A four-bolt flange bearing sits on the inner face of a fork cheek, beside a wheel. Its M10 × 30 bolts go in from outside, and no spanner fits inside to hold nuts. I need a part that takes the two bolts on one side of the shaft; the same part serves fore and aft.

The datum is the shaft's centre on the bearing flange's inner face. The bolts stand on a 64 mm square, and each reaches 11.6 mm beyond that face. The bearing's hub, 59 mm across, rises in the middle, and a grease nipple points straight up from it. The wheel's side is 31 mm away. At peak pull the bearing carries 2.5 kN across the shaft. The fork is often wet. With two to a vehicle, we need 40 a year.

Loose nuts would need holding, so the two bolts on each side share one tapped bar. The first bolt keeps the bar from turning while the second is tightened.

It is laser-cut from 9.53 mm S235, then drilled and tapped M10. That thickness gives nearly one bolt diameter of thread, and the bolt's end still shows by 2 mm. Zinc plating protects it, since paint would clog the threads.

The bar is 24 mm wide and 88 mm long with round ends, which gives 12 mm of metal round each thread centre. The hub would foul a straight inner edge, so I cut an arc of 62 mm diameter round the shaft. It clears the hub by 1.5 mm and leaves 13 mm at the narrowest place. Two separate bars, rather than a ring, leave the top open for the grease nipple.

CAD program (OpenSCAD, mm):

```openscad
// Nut bar. Takes two screws of the right bearing, so that nothing has to be held inside the fork. Drawn about the shaft.

$fn = 192;

HEAVY = 9.53;
FLANGE_BOLTS = 64;
NUT_BAR_W = 24;
NUT_BAR_RELIEF = 62;

module at_bolts() {
    for (y = [-1, 1])
        translate([FLANGE_BOLTS / 2, y * FLANGE_BOLTS / 2])
            children();
}

linear_extrude(height = HEAVY)
    difference() {
        hull()
            at_bolts() circle(d = NUT_BAR_W);
        circle(d = NUT_BAR_RELIEF);
        at_bolts() circle(d = 10);  // M10
    }
```
